The display head of a robot opens for service: a hood slides off, while floor and back stay on the robot with the electronics. This part is that floor and back.

Datum: middle of the head's underside, y rear.

- Head: 208 mm wide; at the underside it reaches y ±97. The back leans forwards 24° from vertical, up to a hood lip at z 103.
- Below: a bridge with 4.5 mm holes at (±50, 17) and (±50, 60), screwed from below, and a 34 × 14 mm lead duct at (0, 15).
- Hood: tabs inside the floor and back, with M4 threads at (±93, 45) over the floor, and at x ±93 behind the back, 25 mm up the slope from z 58.5. Its front, of 1.2 mm sheet, leans back 24° and closes ahead of the floor.
- Display computer: M3 fixings at (±51, −56) and (±51, −4), 10 mm up.
- Emergency stop: 22.3 mm hole in the back, centred at z 58.5. It gets slapped with 250 N.
- 200 a year.

Floor and back are one sheet with a single fold, so the slap passes into the floor without a joint. The fold also stiffens the panel's lower edge.

The slap sets the thickness. Taken as a plain strip between the two side screws, 186 mm apart, the 2 mm back would see about 190 MPa beside the button's hole. That is near what DC01 bears, but the fold carries part of it; a slap test has to confirm it. In 1.2 mm sheet the same strip would see over 500 MPa and dent.

Everything else is holes. Pressed-in M4 nuts take the bridge's screws from below, and M3 standoffs carry the computer, so neither needs a loose nut inside. Plain 4.5 mm holes at the sides let the hood's four screws in from outside. The duct's slot is cut to the full 34 × 14 mm, so plugs pass. The back ends just under 0.4 mm short of the hood's lip, measured along the slope.

The part in build123d (millimetres):

```python
"""Head back. Floor and back in one, thick enough for a slap on the stop button."""

import math
from build123d import *

SKIN = 1.2
GAUGE = 2
CLEAR = {3: 3.4, 4: 4.5, 5: 5.5, 6: 6.6}  # screw clearance holes
CLINCH = {3: (4.2, 6.3, 1.5), 4: (5.4, 7.9, 2), 5: (6.4, 8.7, 2)}  # self-clinching nuts: hole, body, height
MAST_Y = 281
DUCT = (34, 14)  # slot for the leads: width, depth
HEAD_SCREWS = [(x, y) for x in (50, -50) for y in (283, 326)]
HEAD_Y = 266
HEAD_W = 208
HEAD_H = 117
HEAD_TOP = 90
HEAD_TILT = 24
HOOD_LIP = 14
CHEEK_SCREW_X = 93
CHEEK_SCREW_Y = 45
BACK_SCREW_UP = 25
STOP_THREAD = 22
ANDROID_Y = -30
ANDROID_SCREWS = (102, 52)
X = Vector(1, 0, 0)


def sin(angle):
    return math.sin(math.radians(angle))


def cos(angle):
    return math.cos(math.radians(angle))


def tan(angle):
    return math.tan(math.radians(angle))


def corners(across, along, centre=(0, 0)):
    return [(centre[0] + sx * across / 2, centre[1] + sy * along / 2) for sx in (1, -1) for sy in (1, -1)]


def folded(plane, points, thickness, radius=None):
    """The section of a folded sheet through its mid-line points."""
    with BuildSketch() as section:
        with BuildLine():
            FilletPolyline(*points, radius=(radius or thickness) + thickness / 2)
        trace(line_width=thickness)
    return plane * section.sketch


def pierce(points, diameter, depth, plane=Plane.XY):
    """Holes from a plane along its normal; a negative depth goes against it."""
    with BuildSketch() as holes:
        with Locations(*points):
            Circle(diameter / 2)
    extrude(plane * holes.sketch, amount=depth, dir=plane.z_dir, mode=Mode.SUBTRACT)


def slope_y(z, inset=0):
    return HEAD_TOP / 2 + (HEAD_H - z) * tan(HEAD_TILT) - inset / cos(HEAD_TILT)


BACK = Plane(origin=(0, slope_y(HEAD_H / 2), HEAD_H / 2), x_dir=-X, z_dir=(0, cos(HEAD_TILT), sin(HEAD_TILT)))

mid, edge = GAUGE / 2, HEAD_H - HOOD_LIP - 0.5
with BuildPart() as back:
    line = [(-slope_y(GAUGE, SKIN) + 0.5, mid), (slope_y(mid, mid), mid), (slope_y(edge, mid), edge)]
    extrude(folded(Plane.YZ, line, GAUGE), amount=HEAD_W / 2, both=True)
    with BuildSketch():
        with Locations((0, MAST_Y - HEAD_Y)):
            RectangleRounded(*DUCT, 3)
    extrude(amount=GAUGE, mode=Mode.SUBTRACT)
    pierce([(x, y - HEAD_Y) for x, y in HEAD_SCREWS], CLINCH[4][0], GAUGE)
    pierce(corners(*ANDROID_SCREWS, (0, ANDROID_Y)), CLINCH[3][0], GAUGE)
    pierce([(s * CHEEK_SCREW_X, CHEEK_SCREW_Y) for s in (1, -1)], CLEAR[4], GAUGE)
    pierce([(s * CHEEK_SCREW_X, BACK_SCREW_UP) for s in (1, -1)], CLEAR[4], -GAUGE, BACK)
    pierce([(0, 0)], STOP_THREAD + 0.3, -GAUGE, BACK)

result = back.part
```
